This housing closes a servo motor's winding space and holds rear bearing, encoder and power connector. Distances run rearwards from its joint with the front housing; x right, y up, seen from the shaft end.

- Front housing: bore 93.5, 5.1 deep, sealed; M4 threads at (±42.3, ±26.3).
- Bearing 35 x 11, floating, from 1 to 12, 480 N; wave washer behind, 1.7 high.
- Live pins reach 5.6 and need 3 mm of air. Insulating tape round the winding, 85 across, reaches 8 and shields them sideways. Plug sockets 6.4 x 19 (at 60°) and 5.6 x 9 (at 150°), 35.2 out, reach 15.
- Encoder, 36 across, reaches 43. Its spring plate lies at 17 on two M3 at x ±23 and flexes 1 mm.
- Cover: joint at 39, spigot 85 x 3, face O-ring 85 x 1.5, M3 at (±26, ±40).
- Connector on top: 25.7 square, seat 49.6 up, x -15, 23 back, M2.5 at 19.8 pitch; a 17 mm wide plug passes.
- M4 earth screw inside.

110 °C, IP65, 12,000 yearly.

Everything hangs on one wall across the housing, so I place that first. A 4 mm web starts 10.5 behind the joint, 4.9 clear of the live pins. Two curved windows, 10.6 wide, let the plug sockets through it.

Lobes and screw bosses are thick and the web is thin, so A356 is poured in a gravity die, with the bearing boss cast solid to feed the web, and then treated to T6. The bearing's bore is turned to 35.02, so that the outer ring can slide under its washer.

Two posts carry the encoder's plate at 17. The boss stops at 16, which leaves the plate its 1 mm of travel. The spigot has an O-ring groove 1.2 deep, and the rear face a gland for the cover's ring; each joint's screws lie outside its ring. On top, a milled pad seats the connector over a chamfered 19 mm hole, wide enough for the plug.

The model, in CadQuery:

```python
"""Rear housing. Z points to the shaft end and is 0 at the motor's flange face, so the joint lies at -76."""

import math
import cadquery as cq

FLANGE = 100
FLANGE_T = 12
LOBE, FLAT, CROWN_R, RELIEF_R, EDGE_R = 32.5, 14, 55, 8, 3.5
JOINT_Z = -76
REAR_Z = -115
DRAFT = 1
BOSS_DRAFT = 3
SEAM = 0.35  # the rear housing stands this far proud of the front one
STOCK = 1.1
CAST_R = 1.5
LEAD_IN = 0.5
FACED_R = 38
REAR_BEARING, REAR_BEARING_Z = (15, 35, 11), -88  # 6202, sealed
WAVE_H = 1.7
BEARING_FIT = 0.01
TEETH = 12
HEADER_TOOTH = 2
SENSOR_TOOTH = 5
SPIGOT_D = 93.5
SPIGOT_L = 4.6
SPIGOT_BORE = 88
GROOVE_W = 2.1
GROOVE_DEPTH = 1.2
GROOVE_Z = -75
WEB_Z, WEB_T, REAR_BOSS_D, LIP_D, MOUNT_Z = -86.5, 4, 42, 25, -93  # the web stands 4.9 off the winding's live pins, which need 3 mm of air, IEC 60664-1
PLATE_TRAVEL = 1  # the encoder's spring plate stands this far off the bearing boss
WINDOW_R, WINDOW_W, WINDOW_ARCS = 35.3, 10.6, {HEADER_TOOTH: 26, SENSOR_TOOTH: 12}
TIE_X = 42.3
TIE_Y = 26.3
TIE_SINK = 7.4
TIE_HEAD_Z = -108
INNER_EARTH = (-29, -13)
ROOM_D = 85
COVER_SPIGOT_L = 3
COVER_SCREW_X = 26
COVER_SCREW_Y = 40
COVER_SCREW_DEPTH = 6
ENCODER_SPAN = 46
POWER_X = -15
POWER_Z = -99
FOOT = 25.7
FOOT_PITCH = 19.8
PLUG_HOLE, PLUG_HOLE_SINK, PLUG_HOLE_DEPTH = 19, 19.8, 17  # under the power socket; the phase plug passes it
GASKET_GAP = 0.4
FOOT_SCREW_DEPTH = 5.8
PITCH, CLEARANCE = {2.5: 0.45, 3: 0.5, 4: 0.7, 6: 1}, {3: 3.4, 4: 4.5}  # ISO metric threads and their clearance holes
WEDGE = 180 / TEETH
PAD_Y = FLANGE / 2 - GASKET_GAP
WAVE_Z = REAR_BEARING_Z - WAVE_H


def tan(angle):
    return math.tan(math.radians(angle))


def polar(radius, angle):
    return radius * math.cos(math.radians(angle)), radius * math.sin(math.radians(angle))


def corners(x, y):
    return [(x, y), (-x, y), (-x, -y), (x, -y)]


TIES = corners(TIE_X, TIE_Y)
COVER_SCREWS = corners(COVER_SCREW_X, COVER_SCREW_Y)
FOOT_SCREWS = corners(FOOT_PITCH / 2, FOOT_PITCH / 2)
ENCODER_SCREWS = [(ENCODER_SPAN / 2, 0), (-ENCODER_SPAN / 2, 0)]
POWER_SEAT = cq.Plane((POWER_X, PAD_Y, POWER_Z), (1, 0, 0), (0, 1, 0))
REAR_FACE = cq.Plane((0, 0, REAR_Z), (1, 0, 0), (0, 0, -1))


def turned(points):
    """A section through (radius, z) or (radius, z, corner radius), revolved about Z."""
    section = cq.Sketch().polygon([p[:2] for p in (*points, points[0])])
    for x, y, radius in (p for p in points if len(p) > 2):
        section = section.reset().vertices(cq.selectors.NearestToPointSelector((x, y, 0))).fillet(radius)
    return cq.Workplane("XZ").placeSketch(section.reset()).revolve(360, (0, 0, 0), (0, 1, 0))


def drilled_for(size, depth):
    return round(depth + 1.6 * PITCH[size], 1)


def tapped(size, depth):
    """A blind thread from z = 0 downwards, with its core hole and the point of a 140 degree drill."""
    core, drilled = (size - PITCH[size]) / 2, drilled_for(size, depth)
    return turned([(0, 0), (size / 2, 0), (size / 2, -depth), (core, -depth), (core, -drilled), (0, -drilled - core * tan(20))]).val()


def body_section(z, inset=0):
    """The body's cross at z, narrowed by the draft."""
    inset -= (z + FLANGE_T) * tan(DRAFT)
    half, lobe, crown = FLANGE / 2 - inset, LOBE - inset, CROWN_R - inset
    edge = half - crown + math.sqrt(crown**2 - (lobe - FLAT) ** 2)
    # a point halfway along the crown's arc
    rise, along = polar(crown, math.degrees(math.asin((lobe - FLAT) / crown)) / 2)
    rise, along = half - crown + rise, FLAT + along
    cross = (
        cq.Workplane("XY")
        .moveTo(-lobe, half)
        .lineTo(lobe, half)
        .lineTo(lobe, lobe)
        .lineTo(edge, lobe)
        .threePointArc((rise, along), (half, FLAT))
        .lineTo(half, -FLAT)
        .threePointArc((rise, -along), (edge, -lobe))
        .lineTo(lobe, -lobe)
        .lineTo(lobe, -edge)
        .threePointArc((along, -rise), (FLAT, -half))
        .lineTo(-FLAT, -half)
        .threePointArc((-along, -rise), (-lobe, -edge))
        .lineTo(-lobe, -lobe)
        .lineTo(-edge, -lobe)
        .threePointArc((-rise, -along), (-half, -FLAT))
        .lineTo(-half, FLAT)
        .threePointArc((-rise, along), (-edge, lobe))
        .lineTo(-lobe, lobe)
        .close()
    )
    face = cq.Face.makeFromWires(cross.val())

    def near(spots):
        return [min(face.Vertices(), key=lambda v: math.hypot(v.X - x, v.Y - y)) for x, y in spots]

    face = face.fillet2D(RELIEF_R + inset, near(corners(lobe, lobe)))
    face = face.fillet2D(EDGE_R - inset, near(corners(edge, lobe) + corners(lobe, edge)))
    return face.outerWire().moved(cq.Location(cq.Vector(0, 0, z)))


def window(tooth, sweep, z, width):
    """The outline at z of an opening in the web, a slot along an arc."""
    middle, half = 2 * WEDGE * tooth, width / 2
    start, end = middle - sweep / 2, middle + sweep / 2
    inner, outer = WINDOW_R - half, WINDOW_R + half
    start_tip = cq.Vector(*polar(WINDOW_R, start)) + cq.Vector(*polar(half, start - 90))
    end_tip = cq.Vector(*polar(WINDOW_R, end)) + cq.Vector(*polar(half, end + 90))
    return (
        cq.Workplane("XY", origin=(0, 0, z))
        .moveTo(*polar(inner, start))
        .threePointArc(polar(inner, middle), polar(inner, end))
        .threePointArc((end_tip.x, end_tip.y), polar(outer, end))
        .threePointArc(polar(outer, middle), polar(outer, start))
        .threePointArc((start_tip.x, start_tip.y), polar(inner, start))
        .close()
        .val()
    )


def rear_casting():
    """The rear housing as it leaves the die: bearing shield, encoder room and the power connector's pad."""
    face_z, end_z, nose_z, back_z, mount_z = JOINT_Z + STOCK, REAR_Z - STOCK, JOINT_Z + SPIGOT_L, WEB_Z - WEB_T, MOUNT_Z - STOCK
    boss_r, room_r, spigot_r = REAR_BOSS_D / 2, ROOM_D / 2 - STOCK, SPIGOT_D / 2 + STOCK
    lip_z = MOUNT_Z + PLATE_TRAVEL
    pad_l = face_z - (POWER_Z - FOOT / 2 - 0.5)
    pad_draft = 2 * pad_l * tan(DRAFT)
    body = cq.Solid.makeLoft([body_section(face_z, -SEAM), body_section(end_z, -SEAM)], True)
    spigot = turned([(0, face_z), (spigot_r + 0.6, face_z), (spigot_r, nose_z + STOCK), (0, nose_z + STOCK)])
    pad = (
        cq.Workplane("XY", origin=(POWER_X, PAD_Y - 1.2, face_z))
        .rect(FOOT + 1.6, 6)
        .workplane(offset=-pad_l)
        .rect(FOOT + 1.6 - pad_draft, 6 - pad_draft)
        .loft(ruled=True)
    )
    casting = cq.Workplane(obj=body).union(spigot).union(pad)
    # winding side; the bearing boss is cast solid, to feed the web
    casting = casting.cut(turned([(0, nose_z + STOCK), (SPIGOT_BORE / 2, nose_z + STOCK), (SPIGOT_BORE / 2 - 0.6, WEB_Z, 2), (boss_r + 0.5, WEB_Z, 2),
                                  (boss_r, JOINT_Z), (0, JOINT_Z)]))
    # encoder side: only the screw posts rise to the spring plate
    casting = casting.cut(turned([(0, lip_z), (boss_r - 0.5, lip_z), (boss_r, back_z, CAST_R), (room_r - 1, back_z, CAST_R), (room_r, end_z), (0, end_z)]))
    height = back_z + 1 - mount_z
    for spots, d in ((ENCODER_SCREWS, 7), ([INNER_EARTH], 9)):
        for x, y in spots:
            casting = casting.union(cq.Solid.makeCone(d / 2 + height * tan(4), d / 2, height, cq.Vector(x, y, back_z + 1), cq.Vector(0, 0, -1)))
        reach = d / 2 + 1
        feet = []
        for x, y in spots:
            around = cq.selectors.BoxSelector((x - reach, y - reach, mount_z + 1), (x + reach, y + reach, back_z + 0.5), boundingbox=True)
            feet += casting.edges(around).vals()
        casting = casting.newObject(feet).fillet(1)
    # the openings in the web for the phase header and the sensor's socket
    depth = WEB_T + CAST_R
    for tooth, sweep in WINDOW_ARCS.items():
        sections = [window(tooth, sweep, WEB_Z, WINDOW_W), window(tooth, sweep, WEB_Z - depth, WINDOW_W - 2 * depth * tan(BOSS_DRAFT))]
        casting = casting.cut(cq.Workplane(obj=cq.Solid.makeLoft(sections, True)))
    return casting


spigot_r, seat_r, room_r, nose_z = SPIGOT_D / 2, REAR_BEARING[1] / 2 + BEARING_FIT, ROOM_D / 2, JOINT_Z + SPIGOT_L
groove_r, gland_z, seat_z = SPIGOT_D / 2 - GROOVE_DEPTH, REAR_Z + GROOVE_DEPTH, REAR_Z + COVER_SPIGOT_L + LEAD_IN
housing = rear_casting()
# spigot with its O-ring groove, and the joint face
housing = housing.cut(turned([(FACED_R, nose_z + 2), (FACED_R, nose_z), (spigot_r - LEAD_IN, nose_z), (spigot_r, nose_z - LEAD_IN), (spigot_r, GROOVE_Z + GROOVE_W),
                              (groove_r, GROOVE_Z + GROOVE_W), (groove_r, GROOVE_Z), (spigot_r, GROOVE_Z), (spigot_r, JOINT_Z, 0.2), (FLANGE, JOINT_Z), (FLANGE, nose_z + 2)]))
# floating bearing's seat
housing = housing.cut(turned([(0, JOINT_Z), (seat_r + LEAD_IN, JOINT_Z), (seat_r, JOINT_Z - LEAD_IN), (seat_r, WAVE_Z, 0.2), (0, WAVE_Z)]))
housing = housing.cut(cq.Workplane("XY", origin=(0, 0, REAR_Z)).circle(LIP_D / 2).extrude(-REAR_Z))
# the posts' faces, cover seat with its O-ring gland, and the rear face
housing = housing.cut(turned([(0, MOUNT_Z), (FACED_R, MOUNT_Z), (FACED_R, seat_z), (room_r, seat_z, 0.4), (room_r, gland_z), (room_r + GROOVE_W, gland_z, 0.4), (room_r + GROOVE_W, REAR_Z),
                              (FLANGE, REAR_Z), (FLANGE, REAR_Z - 2), (0, REAR_Z - 2)]))
housing = housing.copyWorkplane(cq.Workplane(REAR_FACE)).pushPoints(TIES).cboreHole(CLEARANCE[4], TIE_SINK, TIE_HEAD_Z - REAR_Z, JOINT_Z - REAR_Z + 1)
cover_thread = tapped(3, COVER_SCREW_DEPTH)
housing = housing.copyWorkplane(cq.Workplane(REAR_FACE)).pushPoints(COVER_SCREWS).cutEach(lambda loc: cover_thread.moved(loc), True)
# M3 for the encoder's spring plate
housing = housing.cut(cq.Workplane("XY", origin=(0, 0, MOUNT_Z)).pushPoints(ENCODER_SCREWS).circle(1.5).extrude(WEB_Z - MOUNT_Z + 2.5))
# M4 for the earth lead
housing = housing.cut(cq.Workplane("XY", origin=(*INNER_EARTH, MOUNT_Z)).circle(2).extrude(WEB_Z - MOUNT_Z + 1))
# the power connector's pad, the chamfered hole for its plug, and its screws
housing = housing.cut(cq.Workplane(POWER_SEAT).rect(2 * FOOT, 2 * FOOT).extrude(3))
housing = housing.copyWorkplane(cq.Workplane(POWER_SEAT)).cskHole(PLUG_HOLE, PLUG_HOLE_SINK, 90, PLUG_HOLE_DEPTH)
foot_thread = tapped(2.5, FOOT_SCREW_DEPTH)
housing = housing.copyWorkplane(cq.Workplane(POWER_SEAT)).pushPoints(FOOT_SCREWS).cutEach(lambda loc: foot_thread.moved(loc), True)

result = housing
```
